A cleat stands up from a robot's track and hooks over the edges of rocks and steps. It sits on the flat outer face of a moulded link of 28 mm pitch, centred 19 mm from the track's middle line, and nothing may pass 28 mm from that line. Two M3 screws come from inside the link, 13 mm apart along the track, and reach 5 mm beyond its face. The neighbouring tread pads are 3 mm high. In the worst case one cleat takes a side's whole pull, 75 N at its tip, in wet grit. The firm needs four a year and changes them itself.

Four pieces do not pay for a mould, and the shape is one constant section, so it is milled from 15 mm acetal sheet with a 3 mm cutter, which fits the 1.5 mm corners at the blade's root. A laser would leave a tapered, melted edge in acetal this thick, and give off formaldehyde. Only the two screw holes remain to be drilled and tapped, from the foot's underside, which is an edge of the sheet.

The cleat is 18 mm high, 15 mm above the pads. Its blade tapers from 6 mm at the root to 4 mm at the tip, following the bending moment. At the root, 75 N × 12 mm over 15 × 6² / 6 mm³ gives 10 MPa, low for acetal.

The foot is 20 mm long, which spans both screws and stays within the link's pitch. It is 6 mm thick, so the screws' 5 mm stays inside. A width of 15 mm puts the outer edge 26.5 mm from the middle line. Rounded corners at the blade's root avoid a sharp notch.

The part in build123d (millimetres):

```python
"""Cleat."""

from functools import cache
from build123d import *

Y = Vector(0, 1, 0)
Z = Vector(0, 0, 1)
SIDES = (1, -1)  # along the track, one screw on each side of the blade
THREAD_PITCH = {2.5: 0.45, 3: 0.5, 4: 0.7, 5: 0.8, 6: 1, 8: 1.25}
PEG_Y = 6.5
CLEAT_W, CLEAT_L, CLEAT_H, CLEAT_FOOT, CLEAT_BLADE = 15, 20, 18, 6, 4


def outline(points):
    """A polygon; a third number rounds that corner, or chamfers it if negative."""
    with BuildSketch(mode=Mode.PRIVATE) as sketch:
        with BuildLine():
            Polyline([p[:2] for p in points], close=True)
        make_face()
        for x, y, size in (p for p in points if len(p) == 3):
            corner = sketch.vertices().sort_by_distance((x, y, 0))[0]
            fillet(corner, size) if size > 0 else chamfer(corner, -size)
    return sketch.sketch


def half_section(points):
    """The section of a round piece from (diameter, z) points, to be revolved about Z."""
    return Plane.XZ * outline([(p[0] / 2, *p[1:]) for p in points])


def bored(at, along, d, depth, **more):
    """One row of a hole table; the depth is that of the full diameter."""
    return {"at": tuple(at), "along": tuple(along), "d": d, "depth": depth, **more}


def tapped(at, along, size, thread, pitch=None):
    pitch = pitch or THREAD_PITCH[size]
    return bored(at, along, round(size - pitch, 1), thread + 3 * pitch, tap=size, tap_depth=thread, pitch=pitch)


def tapped_through(at, along, size, wall):
    return tapped(at, along, size, wall + 2 * THREAD_PITCH[size])


def drills(table):
    """What the drills and taps of a hole table take away."""
    cutters = []
    for h in table:
        d, depth = h.get("ream", h["d"]), h["depth"]
        mouth = [(h["tap"], 0), (h["tap"], h["tap_depth"]), (d, h["tap_depth"])] if "tap" in h else [(d, 0)]
        shape = Solid.revolve(half_section([(0, -0.5), (mouth[0][0], -0.5), *mouth[1:], (d, depth), (0, depth + 0.3 * d)]).face(), 360, Axis.Z)
        cutters.append(Plane(h["at"], z_dir=h["along"]).location * shape)
    return cutters


CLEAT_HOLES = [tapped_through((s * PEG_Y, 0, CLEAT_W / 2), Y, 3, CLEAT_FOOT) for s in SIDES]


@cache
def make_cleat():
    """Its section lies in x and y, with the foot on y = 0. A pair takes the place of a pad, each on two screws through the link."""
    foot, blade = CLEAT_L / 2, CLEAT_BLADE / 2
    with BuildPart() as cleat:
        extrude(outline([(-foot, 0), (foot, 0), (foot, CLEAT_FOOT, 1), (blade + 1, CLEAT_FOOT, 1.5), (blade, CLEAT_H, 1), (-blade, CLEAT_H, 1),
                         (-blade - 1, CLEAT_FOOT, 1.5), (-foot, CLEAT_FOOT, 1)]), CLEAT_W, dir=Z)
        add(drills(CLEAT_HOLES), mode=Mode.SUBTRACT)
    return cleat.part


result = make_cleat()
```
